This is the bed for a plastic cable chain that rolls out along the left half of a machine's bridge.

Measure x leftward from the bridge's middle, and y from the chain's centreline.
- The chain is 93 mm wide and 35 mm high. Its fixed bracket has two M5 holes at x = 80, y = ±21.
- At the end of travel the chain's loop reaches x = 1812. An end wall stands at x = 1862.
- Steel supports lie at x = 0, 850 and 1700. Each is 60 mm long and level on top, and reaches from 55 mm in front of the centreline to 45 mm behind it.
- At x = 0 another tray continues to the right.
- A pleated cover moves in front, 62 mm from the centreline.
- Load: chain and leads, a few kilograms per metre, with the bridge starting and stopping sideways to the tray. Damp, some spray.
- One per machine, 30 a year.

The chain needs a floor, and two sides that keep it in line when the bridge jerks sideways. A plain channel gives both. I laser-cut it from 2 mm S235, make two bends, and weld it to its supports.

It is 102 mm wide outside and 98 mm inside, which leaves the 93 mm chain 2.5 mm on each side. The walls stand 31 mm above the floor. They guide most of the chain's 35 mm height, but leave its top free to lift off as it rolls. In front, the wall stays 11 mm clear of the pleated cover.

The tray is 1830 mm long. That holds the whole loop with 18 mm to spare and stops 32 mm short of the end wall. At the bridge's middle it ends on the centre of a support, so the next tray has a seat too.

Two 5.5 mm holes at x = 80 take the chain's fixed bracket.

The model, in build123d:

```python
"""Left X tray.

Here x runs to the right from the bridge's middle, so the tray lies at negative x. The chain's centreline
is at y = 52, with y to the rear, and the tray's underside is at z = 1567, counted from the workshop floor.
"""

from build123d import *

UP = (0, 0, 1)
CUT = Mode.SUBTRACT
HANGING = (Align.CENTER, Align.CENTER, Align.MAX)
CLEARANCE = {3: 3.4, 4: 4.5, 5: 5.5, 6: 6.6, 8: 9, 10: 11}
COUNTERBORE = {4: 8, 5: 9.5, 6: 11, 8: 14.5, 10: 18}
SHEET = 2
SIDE_TOP = 1115
GUIDE_H = 40
PAD_T = 12
Y_PAD_TOP = SIDE_TOP + PAD_T
SADDLE_Z = Y_PAD_TOP + GUIDE_H
SADDLE_T = 35
SADDLE_TOP = SADDLE_Z + SADDLE_T
GIRDER_H = 300
GIRDER_FOOT_T = 15
GIRDER_Z = SADDLE_TOP + GIRDER_FOOT_T
GIRDER_TOP = GIRDER_Z + GIRDER_H
TRAY_X = 1830
TRAY_Y = 52
TRAY_W = 102
TRAY_H = 33
STOOL_H = 50
TRAY_Z = GIRDER_TOP + STOOL_H
TRAY_SLOT = (1420, 1680)
CARRIER_H = 35
CARRIER_HOLES = 42
X_FIXED_END = -80
X_LOWER_Z = TRAY_Z + SHEET + CARRIER_H / 2


def at_x(x):
    """Sketch plane (y, z); extrudes to the right."""
    return Plane.YZ.offset(x)


def at_z(z):
    """Sketch plane (x, y); extrudes upward."""
    return Plane.XY.offset(z)


def span(size, middle=0):
    return middle - size / 2, middle + size / 2


def outline(plane, corners):
    """A sketch through corners (u, v) or (u, v, radius)."""
    with BuildSketch(plane) as sketch:
        Polygon(*[c[:2] for c in corners], align=None)
        for corner in corners:
            if len(corner) == 3:
                fillet(sketch.vertices().sort_by_distance(corner[:2])[0], corner[2])
    return sketch.sketch


def folded(plane, line, t):
    """The section of a bent sheet that lies to the left of line; inside radii are one thickness."""
    points = [Vector(p) for p in line]
    ways = [(b - a).normalized() for a, b in zip(points, points[1:])]
    near, far = [], []
    for point, a, b in zip(points, [ways[0], *ways], [*ways, ways[-1]]):
        other = point + Vector(-a.Y - b.Y, a.X + b.X) * (t / (1 + a.dot(b)))
        radii = ((), ()) if a is b else ((2 * t,), (t,)) if a.cross(b).Z > 0 else ((t,), (2 * t,))
        near.append((point.X, point.Y, *radii[0]))
        far.append((other.X, other.Y, *radii[1]))
    return outline(plane, near + far[::-1])


def rounded(plane, width, height, radius, middle=(0, 0)):
    with BuildSketch(plane) as sketch:
        with Locations(middle):
            RectangleRounded(width, height, radius)
    return sketch.sketch


def seats(way, points):
    """Where screw heads bear; way points out of the work."""
    return [Location(Plane(p, z_dir=way)) for p in points]


def on(frames, places):
    return [frame * place for frame in frames for place in places]


def drill(places, d, depth, start=0):
    with Locations(*on(places, [Pos(0, 0, -start)])):
        Cylinder(d / 2, depth, align=HANGING, mode=CUT)


def clear(places, m, grip, sunk=0):
    """Clearance holes, counterbored by sunk."""
    drill(places, CLEARANCE[m], grip)
    if sunk:
        drill(places, COUNTERBORE[m], sunk, -sunk)


X_FIXED_SCREWS = seats(UP, [(X_FIXED_END, y, X_LOWER_Z - CARRIER_H / 2 + 2) for y in span(CARRIER_HOLES, TRAY_Y)])
s = -1

y, top = span(TRAY_W, TRAY_Y), TRAY_Z + TRAY_H
with BuildPart() as tray:
    extrude(folded(at_x(0), [(y[0], top), (y[0], TRAY_Z), (y[1], TRAY_Z), (y[1], top)], SHEET), s * TRAY_X)
    extrude(rounded(at_z(TRAY_Z), TRAY_SLOT[1] - TRAY_SLOT[0], 76, 6, (sum(TRAY_SLOT) / 2, TRAY_Y)), SHEET, mode=CUT)  # cable way in the tray to the right; it takes nothing from this one
    clear(X_FIXED_SCREWS, 5, 4)

result = tray.part
```
